This plate holds a switch's shaft and front plate on the outside of a cabinet door that is hosed down (IP65). Heights count from the door's outer face, positions from the shaft's axis.

- **Screws:** four on a 48 mm square, with heads 2.9 mm high on 7 x 0.5 mm washers.
- **Gasket:** sponge, 62 mm square and 2 mm thick, with a 31 mm centre hole and 7.2 mm screw holes. Squeeze it by 25 to 40%.
- **Shaft:** enters from behind and turns 90°. Flange 29 mm across, from 0.3 to 1.5 mm; shoulder 25.4 mm, to 2 mm; journal 23.2 mm, to 5.9 mm. An O-ring of 23 x 1.5 mm on the journal needs 10 to 30% squeeze.
- **Front plate:** a 63 mm square room, its inner face at 6 mm. Two stiff hooks, 6 x 1.6 mm, stand 22.1 mm above and below the axis, with 0.6 mm barbs toward it that catch at 2.9 mm. They must snap in, and let go to a blade.
- **Load:** 5 N m from the front plate.
- **Quantity:** 200,000 a year.

Two seals depend on this plate, so its own shape sets both squeezes and the fitter's screwdriver does not.

- **Gasket:** four 7 mm feet pass through its screw holes and stand on the door. They stop the sponge at 1.3 mm, a squeeze of 35%.
- **O-ring:** the 25.6 mm gland leaves 1.2 mm for the 1.5 mm cord, a squeeze of 20% with the shaft central. The bearing in front is 23.4 mm. Its play lets the shaft lie 0.12 mm to one side, and the squeeze is then 12 to 28% round the ring. A 25.8 mm gland would give 13% with the shaft central, but the gap of 1.42 mm behind a shaft that lies aside would leave only 5%, half the least that the ring needs. A 25° lead-in, 26.5 mm wide at its mouth, takes the ring in without nicking it: the ring is 26.2 mm wide on the journal, and with the shaft aside it reaches 13.22 mm from the axis, against the mouth's 13.25 mm.
- **Screws:** the washers sit at 2.5 mm, so the heads end at 5.9 mm, just under the front plate.
- **Hooks:** as they are stiff, the plate gives way. Two leaves, 1.2 mm thick over a 25 mm span, bend 0.5 mm, a strain of 12 x 1.2 x 0.5 / 25² = 1.2%.

PA6-GF30 takes that strain and is stiff enough for a 1.6 mm floor with a rim and ribs. It is injection moulded; one pin forms gland and bearing, so no seam crosses the seal.

The model, in build123d:

```python
"""Mounting plate."""

from build123d import *

ROOT = 0.6
FIXING = 48
PLATE = 67
PLATE_H = 8
PLATE_WALL = 2
PLATE_ROOM, PLATE_UNDER = PLATE - 2 * PLATE_WALL, PLATE_H - PLATE_WALL
HOOK_Y = 22.1
FOOT_D = 7
WASHER_SEAT = 2.5
MOUNT, MOUNT_BACK, MOUNT_H, MOUNT_RIB = PLATE_ROOM - 0.2, 1.3, 2.9, 1.2
LEAF_L, LEAF_H, LEAF_ROOM = 25, 2.8, 5
JOURNAL_R = 11.6
FLANGE_R = 14.5
FLANGE_H = 1.5
GLAND_R = 12.8  # squeezes the seal enough even where the shaft lies aside in its bearing
GLAND_H = 3.9


def level(z):
    return Plane.XY.offset(z)


def facing_down(z):
    return Plane((0, 0, z), x_dir=(1, 0, 0), z_dir=(0, 0, -1))


FROM_BASE = (Align.CENTER, Align.CENTER, Align.MIN)

with BuildPart() as plate:
    with BuildSketch(level(MOUNT_BACK)):
        RectangleRounded(MOUNT, MOUNT, 1.5)
    extrude(amount=PLATE_UNDER - MOUNT_BACK, taper=1)
    with BuildSketch(facing_down(PLATE_UNDER)):  # pockets leave a rim, a hub and ribs
        RectangleRounded(MOUNT - 2 * MOUNT_RIB - 0.4, MOUNT - 2 * MOUNT_RIB - 0.4, 1)
        Circle(FLANGE_R + 1.5, mode=Mode.SUBTRACT)
        Rectangle(PLATE, MOUNT_RIB, mode=Mode.SUBTRACT)
        with GridLocations(LEAF_L + MOUNT_RIB, 0, 2, 1):
            Rectangle(MOUNT_RIB, PLATE, mode=Mode.SUBTRACT)
    extrude(amount=PLATE_UNDER - MOUNT_H, taper=1, mode=Mode.SUBTRACT)
    fillet(plate.edges().group_by(Axis.Z)[1], ROOT / 2)
    with Locations((0, 0, MOUNT_BACK)), GridLocations(0, 2 * HOOK_Y, 1, 2):  # the gasket seals round these openings
        Box(LEAF_L - 0.4, LEAF_ROOM, MOUNT_H - MOUNT_BACK, align=FROM_BASE, mode=Mode.SUBTRACT)
    with BuildSketch(Plane.YZ):  # leaves that give way to the front plate's hooks
        face, top = HOOK_Y - 0.1, MOUNT_H + LEAF_H
        Polygon((face - MOUNT_RIB, MOUNT_H), (face, MOUNT_H), (face, top - 0.8), (face - 0.5, top), (face - MOUNT_RIB, top), align=None)
        mirror(about=Plane.YZ)
    extrude(amount=(LEAF_L + 1) / 2, both=True)
    with BuildSketch(Plane.XZ):  # flange recess, the seal's lead-in of 25 degrees, gland and bearing
        Polygon((0, MOUNT_BACK), (FLANGE_R + 0.3, MOUNT_BACK), (FLANGE_R + 0.3, FLANGE_H + 0.1), (GLAND_R + 0.45, FLANGE_H + 0.1), (GLAND_R, FLANGE_H + 1.05),
                (GLAND_R, GLAND_H), (JOURNAL_R + 0.12, GLAND_H), (JOURNAL_R + 0.12, PLATE_UNDER), (0, PLATE_UNDER), align=None)
    revolve(axis=Axis.Z, mode=Mode.SUBTRACT)
    with GridLocations(FIXING, FIXING, 2, 2):  # feet stand on the door, so that the screws come tight with the gasket squeezed by 35%
        Cylinder(FOOT_D / 2, MOUNT_BACK, align=FROM_BASE)
    with Locations((0, 0, MOUNT_H)), GridLocations(FIXING, FIXING, 2, 2):
        CounterBoreHole(2, FOOT_D / 2 + 0.2, MOUNT_H - WASHER_SEAT)

result = plate.part
```
